On a tabletop profiler, the sample stage bolts to a plate let into the stand. With the stage removed, customers bolt their own fixtures to the same plate. Measure from the middle of its top face.

- Fixtures need M6 threads at 25 mm pitch.
- The stage's adapter plate is 180 mm square and lies flat on top. Its four M6 screws stand at ±50 mm both ways and reach 10.2 mm deep.
- The stand offers a milled pad 2.5 mm below the top face, 200 mm square outside and 135 mm square inside, with M4 threads at ±82 mm both ways.
- Inside the pad, a cast recess narrows to 124 mm square at its floor, 12 mm below the top face.
- Nothing may project above the top face.
- Stage and sample weigh 9 kg.
- We need 120 a year.

The pad lies only 2.5 mm under the top face, too little for a useful M6 thread. So the plate has two thicknesses: a thin flange that rests on the pad, and a 10 mm body that hangs free in the recess.

It is milled from 6061-T6 and faced on both sides. The body is 120 mm square, which holds 25 threads, five by five at 25 mm, and still clears the rough recess. Its underside stays 2 mm above the recess floor, so the stage's screws can come through by 0.2 mm without touching.

The flange is 200 mm square. A countersunk M4 head is 2.48 mm high, so the 2.5 mm flange just takes it and the top stays flat. Between body and pad the flange spans 7.5 mm. The adapter plate reaches over the pad, but even if the 88 N of stage and sample hung on the body's 480 mm edge alone, they would give 88 x 7.5 / 480 = 1.4 N mm per mm, and 6 x 1.4 / 2.5² = 1.3 MPa.

The part in CadQuery (millimetres):

```python
"""Seat plate."""

import cadquery as cq

CLEARANCE = {2: 2.4, 2.5: 2.9, 3: 3.4, 4: 4.5, 5: 5.5, 6: 6.6, 8: 9}
SUNK_HEAD = 2.24  # countersunk head over thread
RIB_AT = 82
SEAT = 200
SEAT_T = 10
SEAT_R = 8
SEAT_FLANGE = 2.5
SEAT_BODY = 120
SEAT_PITCH, SEAT_HOLES = 25, 5  # table holes M6 at 25

body = cq.Workplane("XY").rect(SEAT_BODY, SEAT_BODY).extrude(-SEAT_T).edges("|Z").fillet(2 * SEAT_R)

plate = (
    cq.Workplane("XY")
    .rect(SEAT, SEAT)
    .extrude(-SEAT_FLANGE)
    .edges("|Z")
    .fillet(SEAT_R)
    .union(body)
)

plate = (
    plate.copyWorkplane(cq.Workplane("XY"))
    .rect(2 * RIB_AT, 2 * RIB_AT, forConstruction=True)
    .vertices()
    .cskHole(CLEARANCE[4], SUNK_HEAD * 4, 90)
)

plate = (
    plate.copyWorkplane(cq.Workplane("XY"))
    .rarray(SEAT_PITCH, SEAT_PITCH, SEAT_HOLES, SEAT_HOLES)
    .hole(6)
)

result = plate
```
